- Holds the rear pin of the outer link from which a feed track hangs.
- Datum: the pin's axis, in mm.
- The track's top plate lies 40 below the axis; its edge is 8 inward of the axis, and the plate extends from there toward the stem.
- The feed motor's flange, 19 high, stands on the same plate beside the lug, from 48 inward of the axis.
- The pin steps from 35 to 30 at the lug. A nut ahead of the lug pulls the step against its rear face.
- On the step's side the link's hub, 60 across, swings 1 clear of the lug.
- Load: up to 10.5 kN along the pin while the stem is fed, and an estimated 7 kN across it.
- Must end in line with two other lugs on the same plate.
- Bark, mud, frost, steady vibration.
- 120 a year, two on each head.

The push along the pin rules this lug, since it bends the plate about its foot. The foot is 35 mm wide, so I make the lug 20 mm thick: 10,500 × 40 / (35 × 20² / 6) = 180 MPa of bending from feeding alone. At 12 mm the same sum gives 500 MPa, more than S355 bears.

The pin's axis lies 27.5 mm outward of the foot's middle, so the push twists the foot too: 10,500 × 27.5 / (0.239 × 35 × 20²) = 86 MPa of shear, which with the bending makes √(180² + 3 × 86²) = 234 MPa. The 7 kN across the pin, at its worst angle, adds 7,000 × 48.5 / (20 × 35² / 6) = 83 MPa of bending and at most 10 MPa of plain pull at the foot's corners, where the twist gives no shear: up to 273 MPa there. S355 of this thickness yields at 345 MPa.

It is a flat shape for the laser: a round eye of 31 mm radius with straight flanks down to the foot, which sits 10 to 45 mm in from the axis, wholly on the top plate. The 30 mm hole takes only the pin's thin end and leaves 16 mm of steel round it, so the 35 mm step has a flat face to bear on.

The hole is bored after welding, in line with the other lugs.

The part in CadQuery (millimetres):

```python
"""Track rear lug."""

import math
import cadquery as cq

HEAVY = 20
STOUT = 15
LINK_SPIGOT = 30
TRACK_TOP = -55
TRACK_DECK = TRACK_TOP + STOUT
EYE_RADIUS = 31


def polar(length, angle):
    return length * math.cos(math.radians(angle)), length * math.sin(math.radians(angle))


def bearing_to(a, b):
    return math.degrees(math.atan2(b[1] - a[1], b[0] - a[0]))


def tangent_offset(point):
    """The angle at the eye's centre between a point and its tangent point on the eye."""
    return math.degrees(math.acos(EYE_RADIUS / math.hypot(*point)))


foot = TRACK_DECK
rear, front = (-45, foot), (-10, foot)
arc_start = bearing_to((0, 0), front) + tangent_offset(front)
arc_end = bearing_to((0, 0), rear) - tangent_offset(rear) + 360

result = (
    cq.Workplane("XY")
    .moveTo(*rear)
    .lineTo(*front)
    .lineTo(*polar(EYE_RADIUS, arc_start))
    .threePointArc(polar(EYE_RADIUS, (arc_start + arc_end) / 2), polar(EYE_RADIUS, arc_end))
    .close()
    .moveTo(0, 0)
    .circle(LINK_SPIGOT / 2)
    .extrude(HEAVY)
)
```
